This is the outer half of a toy robot's left forearm, between a posable elbow and a wrist that turns endlessly. Datum: elbow axis; x back, y up, z outward from the plane where the two halves meet.

- Elbow: the upper arm ends in a round knuckle, 11.2 mm across, from z -3.7 to 3.7. Outward of it the upper arm leaves a round room of 11.8 mm for this part's ear. A 5.2 mm stub lies on the axis from z 3.7 to 7.7, its last 0.4 mm chamfered, and carries a rubber ring of 5 mm bore and 1.5 mm cord. The ring must be squeezed to hold a pose.
- Elbow travel is 0° to 90°, stopped by the upper arm's end. That end is flat behind the axis and rises forward from it at 29°.
- Wrist: a hub enters upward at x 0, y -29.5. Its shank is 5.3 mm, with a ring of 4 mm root and 1 mm cord 5 mm up. An 8 mm flange starts 6.4 mm up.
- The inner half has screw seats at (2.2, -10.2) and (-2.4, -17), facing this part at z -1.
- A 60 N pull along the arm is shared by both halves.
- 100,000 a year.

Both joints must be trapped as the halves close, so this is an open ABS shell with 1.5 mm walls, moulded with a straight pull.

The elbow's ear spans z 4.0 to 7.6. Its first 1.85 mm is a 7.5 mm recess that squeezes the ring's 1.5 mm cord into 1.15 mm. The remaining 1.75 mm is the bearing, but the stub's chamfer starts at z 7.3 and leaves 1.45 mm of it in contact. Half the pull gives 30 N / (5.2 × 1.45 mm²) = 4.0 MPa there.

At the wrist a 2.4 mm rib, with half of a 5.6 mm bore, stands in front of the hub's flange and holds the hub in. The same bore squeezes the wrist's ring from 1 to 0.8 mm.

The shell's upper end makes the elbow's stops. It is flat behind the axis for the straight arm. In front it slopes down steeply, so that it meets the upper arm's slope at 90°.

Two screw bosses reach 1 mm past the joint and locate the inner half.

The model, in build123d:

```python
"""Left forearm outer."""

import math
from functools import cache
from build123d import *

WALL = 1.5
DRAFT = 0.7
ROOT_R = 0.4
PLAY = 0.25  # on the diameter of a moulded running fit
GAP = 0.3  # between shells that move on each other
WRIST = (0, -29.5)
PILOT_D = 1.7
BOSS_D = 4.4
HUBS = dict(neck=dict(shank=14.2, ring=(12, 1.5), bore=8, key=10.6, flange=17.4, rib=12, collar=2.2),
            shoulder=dict(shank=9.2, ring=(7, 1.5), bore=4, key=6.2, flange=12.4, rib=9.4, collar=0),
            wrist=dict(shank=5.3, ring=(4, 1), bore=1.8, key=3.6, flange=8, rib=6.6, collar=0))
BEARING_AT = 3.8
BEARING_END = 6.2
HUB_END = 7.8
NECK_STOP = 2.2
BARREL_R = 5.6
TRUNNION_D = 5.2
HINGE_GLAND = (7.5, 1.85)
ARM_HALF, ARM_DEEP, ARM_EDGE, ELBOW_KNUCKLE = 7.6, 9.5, 2, 3.7
FOREARM = [(-ARM_DEEP, WRIST[1]), (ARM_DEEP, WRIST[1]), (ARM_DEEP, -0.05), (0, -0.05), (-6.15, -11.1), (-ARM_DEEP, -14)]
FOREARM_SCREWS = [(2.2, -10.2), (-2.4, -17)]
ARM_JOINT = -1
CUT = Mode.SUBTRACT
SLOPE = math.tan(math.radians(DRAFT))


def oblong(x0, x1, y0, y1, *radius):
    return [(x0, y0, *radius), (x1, y0, *radius), (x1, y1, *radius), (x0, y1, *radius)]


def contour(outline, z, inset=0.0):
    """The edges of an anticlockwise outline of corners (x, y) or (x, y, radius), set in by inset."""
    corners, edges = [], []
    for k, (x, y, *radius) in enumerate(outline):
        a = (Vector(x, y) - Vector(*outline[k - 1][:2])).normalized()
        b = (Vector(*outline[(k + 1) % len(outline)][:2]) - Vector(x, y)).normalized()
        turn = math.atan2(a.cross(b).Z, a.dot(b))
        tip = Vector(x, y, z) + Vector(-a.Y - b.Y, a.X + b.X) * inset / (1 + a.dot(b))
        r = max(radius[0] - inset * math.copysign(1, turn), 0.3) if radius else 0
        run = r * math.tan(abs(turn) / 2)
        corners.append((tip - a * run, tip + (b - a).normalized() * r * (1 / math.cos(turn / 2) - 1), tip + b * run, r))
    for (start, middle, end, r), following in zip(corners, corners[1:] + corners[:1]):
        if r:
            edges.append(Edge.make_three_point_arc(start, middle, end))
        edges.append(Edge.make_line(end, following[0]))
    return edges


def tiers(outline, *levels):
    """A solid through the outline at each (z, inset)."""
    rings = [contour(outline, z, inset) for z, inset in levels]
    faces = [Face(Wire(rings[0])), Face(Wire(rings[-1]))]
    for low, high in zip(rings, rings[1:]):
        for a, b in zip(low, high):
            flat = a.geom_type == GeomType.LINE
            faces.append(Face(Wire.make_polygon([a @ 0, a @ 1, b @ 1, b @ 0])) if flat else Face.make_surface_from_curves(a, b))
    return Solid(Shell(faces)).fix()


def slab(outline, z0, z1, inset=0.0, slope=SLOPE):
    """The outline at z0, narrowing by the draft toward z1."""
    return tiers(outline, (z0, inset), (z1, inset + abs(z1 - z0) * slope))


def rib(outline, z0, z1, slope=SLOPE):
    """The outline at its free end z0, widening by the draft toward its root z1."""
    return tiers(outline, (z0, 0), (z1, -abs(z1 - z0) * slope))


def tub(outline, rim, top, bevel=0.0, wall=0.0, slope=SLOPE):
    """A half shell's body from its rim to its bevelled top; with wall, the room inside, which runs 1 past the rim."""
    way, past = math.copysign(1, top - rim), bool(wall)
    lean = (abs(top - rim) - bevel) * slope
    if bevel - 0.59 * wall < 0.3:
        return slab(outline, rim - way * past, top - way * wall, wall - past * SLOPE)
    return tiers(outline, (rim - way * past, wall - past * SLOPE), (top - way * (bevel + 0.41 * wall), lean + wall), (top - way * wall, lean + bevel + 0.41 * wall))


def peg(at, d, z0, z1, taper=1):
    """A round pin or core pin of diameter d at z0. It narrows by the draft toward z1; with taper -1 it widens, with 0 it is straight."""
    base, length = Plane((*at, z0), z_dir=(0, 0, z1 - z0)), abs(z1 - z0)
    return Solid.make_cone(d / 2, d / 2 - taper * length * SLOPE, length, base) if taper else Solid.make_cylinder(d / 2, length, base)


def turned(profile, at=(0, 0)):
    """A profile of (radius, z) revolved about z."""
    face = Face(Wire.make_polygon([(r, 0, z) for r, z in profile]))
    return Pos(*at) * Solid.revolve(face, 360, Axis.Z)


def rod(d, start, end):
    start, end = Vector(start), Vector(end)
    return Solid.make_cylinder(d / 2, (end - start).length, Plane(start, z_dir=end - start))


def one(shape):
    """The single solid that a boolean leaves."""
    (solid,) = shape.solids()
    return solid


def softened(solid, radius, where):
    """Rounds the solid's edges whose middle point passes the test."""
    return one(solid.fillet(radius, [e for e in solid.edges() if where(e @ 0.5)]))


def handed(build):
    """Lets a function that draws a left-hand piece give its mirror image too, for side -1."""
    left = cache(build)
    return cache(lambda side=1: left() if side > 0 else left().mirror(Plane.XY))


def within(solid, limit):
    return solid if limit is None else one(solid.intersect(limit))


def cove(at, d, tip, floor, taper=1, radius=ROOT_R):
    """The round in which a post, of diameter d at its tip and drafted as a peg is, runs into a flat floor."""
    way = math.copysign(1, tip - floor)
    r, top, under = d / 2 + taper * SLOPE * (abs(tip - floor) - radius) - 0.02, floor + way * radius, floor - way * 0.3
    arc = Edge.make_tangent_arc((r + radius, 0, floor), (-1, 0, 0), (r, 0, top))
    back = Wire.make_polygon([arc @ 1, (r - 0.3, 0, top), (r - 0.3, 0, under), (r + radius, 0, under), arc @ 0], close=False)
    return Pos(*at) * Solid.revolve(Face(Wire([arc, *back.edges()])), 360, Axis.Z)


def boss(at, tip, root, limit=None, deep=None, floor=None):
    """A boss for a screw, from its tip to its root in the wall, with its pilot hole. floor: the flat face that it is rounded into."""
    way = math.copysign(1, root - tip)
    add(within(peg(at, BOSS_D, tip, root, -0.75), limit))
    if floor is not None:
        add(cove(at, BOSS_D, tip, floor, 0.75))
    add(pilot(at, tip, way, deep or min(abs(root - tip) - 0.6, 16)), mode=CUT)


def pilot(at, tip, way, deep):
    r = PILOT_D / 2
    return turned([(0, tip), (r + 0.25, tip), (r, tip + way * 0.4), (r - 0.0095 * deep, tip + way * deep), (0, tip + way * deep)], at)


def hub_way(kind):
    return rod(HUBS[kind]["shank"] + PLAY + 0.05, (-1, 0, 0), (BEARING_END + 0.8, 0, 0))


def hub_bearing(kind, place, way, reach, limit=None, stops=()):
    """Half the bearing of a swivel hub, whose x points into the shell: a rib behind the wall, the bore, and a stop at each y given."""
    hub = HUBS[kind]
    add(within(place * rib(oblong(BEARING_AT, BEARING_END, -hub["rib"], hub["rib"]), 0, way * reach), limit))
    for y in stops:
        add(within(place * rib(oblong(BEARING_END - 0.5, HUB_END + 0.3, *sorted((y, y + math.copysign(NECK_STOP, y)))), way * 2, way * reach), limit))
    add(place * hub_way(kind), mode=CUT)
    add(place * rod(hub["flange"] + 0.6, (BEARING_END + 0.05, 0, 0), (HUB_END + 1, 0, 0)), mode=CUT)


def ear_bore(inner, outer, rings, play=PLAY):
    """The bore in a hinge's ear, from its inner face, with a lead-in and the gland of its friction rings."""
    way, r, deep = math.copysign(1, outer - inner), (TRUNNION_D + play) / 2, rings * HINGE_GLAND[1]
    wide = HINGE_GLAND[0] / 2 + deep * SLOPE / 2 if rings else r
    gland = [(wide - deep * SLOPE, inner + way * deep), (r, inner + way * deep)] if rings else []
    add(turned([(0, inner - way), (wide + 0.25, inner - way), (wide + 0.25, inner), (wide, inner + way * 0.3), *gland,
                (r - 0.01 * abs(outer - inner), outer + way), (0, outer + way)]), mode=CUT)


def arm_body(outline, way, wall=0.0):
    solid = tub(outline, 0, way * ARM_HALF, wall=wall)
    return solid if wall >= WALL / 2 else softened(solid, ARM_EDGE - wall, lambda p: abs(p.Z) > ARM_HALF - 0.5 and abs(p.X) > ARM_DEEP - 0.5)


def forearm_half(way):
    ear = way * (ELBOW_KNUCKLE + GAP)
    add(arm_body(FOREARM, way))
    add(arm_body(FOREARM, way, WALL), mode=CUT)
    add(peg((0, 0), 2 * (BARREL_R + GAP), ear, -way, -1), mode=CUT)
    add(peg((0, 0), 2 * BARREL_R, ear, way * ARM_HALF))
    ear_bore(ear, way * ARM_HALF, max(way, 0))
    hub_bearing("wrist", Pos(*WRIST) * Rot(0, 0, 90), way, ARM_HALF - 0.7)


@handed
def make_forearm_outer():
    with BuildPart() as shell:
        forearm_half(1)
        for at in FOREARM_SCREWS:
            boss(at, ARM_JOINT, ARM_HALF - 0.7)
    return shell.part


result = make_forearm_outer(1)
```
